A fire-extinguishing ball hangs from a drone by a wire hook, and this sliding member holds the hook until a servo draws it back by 13.5 mm. It runs in a 6 mm bore through an aluminium clevis that reaches from y = −20 to 14 mm, with a 7 mm gap for the hook centred on y = 0; the servo's link joins it at y = −27 with an M3 shoulder screw from below, whose shoulder seats 2 mm under the bore's axis. The ball weighs 13 N, or 39 N in a 3 g landing, and a stalled servo can pull with 120 N. It must slide freely after rain and ash; 240 a year.

Held at both sides of the gap, the pin hardly bends: 39 N × 7 mm / 4 = 68 N mm, or about 3 MPa at 6 mm. Fit and stroke set the shape.

Shut, the tip stands at y = 9, which puts it 5.5 mm into the far cheek. Drawn back 13.5 mm it stops at −4.5, a millimetre clear of the gap. A tip beyond y = 10 would still stand in the gap and could catch the hook.

I turn it from 303 stainless, which cuts easily and doesn't rust in the rain. The diameter is 5.94 mm, for a free slide, and both ends have 0.6 mm chamfers, so the tip finds the far bore. The tip keeps its centre hole from turning.

The tail runs to y = −32. A flat 2 mm under the axis seats the link's screw, with an M3 thread through it. The flat begins at −21.5, outside the clevis, so the guided length stays round.

The model, in CadQuery:

```python
"""Release pin. Along y, as in the clevis."""

import math
import cadquery as cq

CENTRE_HOLE = 2  # its depth in the tips of turned pins
PIN_D = 6
PIN_TIP = 9
PIN_EYE = -27
PIN_TAIL = -32
PIN_FLAT = 2


def tan(a):
    return math.tan(math.radians(a))


r = PIN_D / 2 - 0.03
pin = (
    cq.Workplane("XY")
    .polyline(
        [
            (0, PIN_TIP - CENTRE_HOLE),
            (CENTRE_HOLE * tan(30), PIN_TIP),
            (r - 0.6, PIN_TIP),
            (r, PIN_TIP - 0.6),
            (r, PIN_TAIL + 0.6),
            (r - 0.6, PIN_TAIL),
            (0, PIN_TAIL),
        ]
    )
    .close()
    .revolve(360, (0, 0), (0, 1))
)

flat = cq.Workplane("XY", origin=(0, PIN_EYE + 5.5, -PIN_FLAT)).box(
    PIN_D, 20, PIN_D, centered=(True, False, False)
).translate((0, -20, -PIN_D))
eye = cq.Workplane("XY", origin=(0, PIN_EYE, 0)).circle(3 / 2).extrude(PIN_D, both=True)

result = pin.cut(flat).cut(eye)
```
